Six leads leave a steered drive motor and must be held exactly on its steering axis, so that turning only twists them. The datum is the flat top of the motor's brake, on that axis. An encoder stands there, 54 mm in diameter and 32 mm high with its plug; its foot is 84 mm long and 20 mm wide, lying across. Two of the brake's M6 screws, 48.5 mm to either side and 28 mm behind the axis, may be used. The leads run in an 18 mm P-clip, 80 mm up; its flat lies 11.8 mm behind the axis and its M6 screw 17 mm to one side. The unit swings ±90°. Allow a 50 N tug on the leads. Sixty a year.

The clip belongs right above the encoder, so the holder has to stand astride it. I fold it from 3 mm S235 sheet: an upright face 11.8 mm behind the axis, and feet turned back under the two brake screws.

A window 60 mm wide and 56 mm high is cut through face and feet together. It clears the encoder by 3 mm on each side and leaves two legs 27 mm wide. The face misses the encoder's foot by 1.8 mm.

A 50 N tug at 80 mm gives 4 N m. The two legs have 2 × 27 × 3² / 6 = 81 mm³, so the stress is 49 MPa.

Above the window the face narrows to 60 mm at its top, 92 mm up. An 8 mm hole takes an M6 weld nut for the clip. The piece is zinc plated after the nut is welded.

The part in build123d (millimetres):

```python
"""Motor saddle. Stands astride the encoder, under two of the brake's screws, and holds the drive unit's leads on the steering axis."""

import math
from build123d import *

X, Y, Z = Vector(1, 0, 0), Vector(0, 1, 0), Vector(0, 0, 1)
SHEET = 3
CLEAR = {3: 3.4, 4: 4.5, 5: 5.5, 6: 6.6, 8: 9, 10: 11, 12: 13.5}  # clearance holes
BRAKE_PCD = 112
MOTOR_CLIP_UP, SADDLE_X, SADDLE_FOOT_Y, SADDLE_WINDOW = 80, 57, 38, (60, 56)  # the leads leave the drive unit on its axis, so far over the brake
WELD_NUT = {5: (9, 4, 7), 6: (10, 5, 8), 8: (14, 6.5, 10.5)}  # DIN 929: flats, height, hole in the sheet
P_CLIP_D = 18
P_CLIP_T = 1
P_CLIP_HX = 17
P_CLIP_LINER = 1.8
P_CLIP_RISE = P_CLIP_D / 2 + P_CLIP_LINER + P_CLIP_T


def spot(at, way=Z, x=None):
    """The place at a point whose z axis points that way."""
    return Location(Plane(origin=Vector(at), x_dir=x, z_dir=Vector(way)))


def circle_of(pcd, count, start=0):
    return [(pcd / 2 * math.cos(a), pcd / 2 * math.sin(a)) for k in range(count) for a in [math.radians(start + 360 * k / count)]]


def both_sides(half):
    """A symmetric outline from its left half."""
    return [*half, *((-p[0], *p[1:]) for p in reversed(half))]


def pierce(places, d, depth):
    """Holes that go in at each place, against its z axis."""
    with Locations(*places):
        Cylinder(d / 2, depth, align=(Align.CENTER, Align.CENTER, Align.MAX), mode=Mode.SUBTRACT)


def folded(thick, outward, *outlines, radius=None, gap=0.2, relief=0):  # seams are welded shut and ground flush, but drawn open
    """Sheet metal from its panels' outlines on the outer mould line; the first panel faces outward.
    Each further panel is a flange on the first earlier one that shares an edge; other shared edges are seams.
    relief: how far a bend stops short where it meets another."""
    radius = radius or thick
    panels = [[Vector(p) for p in outline] for outline in outlines]
    edges = lambda panel: list(zip(panel, panel[1:] + panel[:1]))
    normal = lambda panel: sum((a.cross(b) for a, b in edges(panel)), Vector()).normalized()

    def shared(one, other):
        for i, (a, b) in enumerate(edges(one)):
            way = (b - a).normalized()
            for j, (c, d) in enumerate(edges(other)):
                low, high = sorted(((c - a).dot(way), (d - a).dot(way)))
                if all((p - a).cross(way).length < 0.01 for p in (c, d)) and min(high, (b - a).length) - max(low, 0) > 1:
                    return i, j, (d - c).dot(way) > 0

    if normal(panels[0]).dot(Vector(outward)) < 0:
        panels[0].reverse()
    setback, bends = [[0] * len(panel) for panel in panels], []
    for k in range(1, len(panels)):
        neighbours = [n for n in range(k) if shared(panels[n], panels[k])]
        if shared(panels[neighbours[0]], panels[k])[2]:
            panels[k].reverse()
        for n in neighbours:
            i, j, _ = shared(panels[n], panels[k])
            up, turned_up = normal(panels[n]), normal(panels[k])
            a, b = edges(panels[n])[i]
            convex, angle = up.cross(turned_up).dot(b - a) > 0, up.get_angle(turned_up)
            slope = math.tan(math.radians(angle) / 2)
            setback[n][i] = setback[k][j] = (radius + thick * convex) * slope if n == neighbours[0] else thick * convex * slope + gap
            if n == neighbours[0]:
                bends.append((n, i, k, j, up, up.cross(turned_up).normalized(), angle, convex))
    flats, solids = [], []
    for panel, back in zip(panels, setback):
        up = normal(panel)
        inward = [up.cross((b - a).normalized()) for a, b in edges(panel)]
        cosines = [inward[i - 1].dot(inward[i]) for i in range(len(panel))]
        flats.append([p + (inward[i - 1] * (back[i - 1] - back[i] * c) + inward[i] * (back[i] - back[i - 1] * c)) / (1 - c * c) for i, (p, c) in enumerate(zip(panel, cosines))])
        solids.append(Solid.extrude(Face(Wire.make_polygon(flats[-1])), up * -thick))
    for n, i, k, j, up, way, angle, convex in bends:
        start = flats[n][i]
        ends = sorted((p - start).dot(way) for p in (*edges(flats[n])[i], *edges(flats[k])[j]))
        met = [p for other in bends if other[:2] != (n, i) for p in edges(panels[other[2]])[other[3]]]
        short = [relief * any((p - q).length < 0.01 for q in met) for p in sorted(edges(panels[k])[j], key=way.dot)]
        a, b = start + way * (ends[1] + short[0]), start + way * (ends[2] - short[1])
        section = Face(Wire.make_polygon([a, b, b - up * thick, a - up * thick]))
        solids.append(Solid.revolve(section, angle, Axis(a + up * (-radius - thick if convex else radius), way)))
    return solids[0].fuse(*solids[1:], tol=1e-5).clean()


MOTOR_CLIP = spot((0, P_CLIP_RISE, MOTOR_CLIP_UP), -Y, X)  # on the saddle
CLIP_SCREW = Location((P_CLIP_HX, 0, 0))
BRAKE_SCREWS = circle_of(BRAKE_PCD, 3, 30)

(width, height), face = SADDLE_WINDOW, P_CLIP_RISE
upright = both_sides([(SADDLE_X, face, 0), (SADDLE_X, face, height), (width / 2, face, MOTOR_CLIP_UP + 12)])
with BuildPart() as saddle:
    add(folded(SHEET, -Y, upright, both_sides([(SADDLE_X, face, 0), (SADDLE_X, SADDLE_FOOT_Y, 0)])))
    with BuildSketch(Plane.XZ):
        RectangleRounded(width, 2 * height, 10)
    extrude(amount=-SADDLE_FOOT_Y, mode=Mode.SUBTRACT)
    pierce([spot((x, y, SHEET)) for x, y in BRAKE_SCREWS[:2]], CLEAR[6], SHEET)
    pierce([MOTOR_CLIP * CLIP_SCREW], WELD_NUT[6][2], SHEET)

result = saddle.part
```
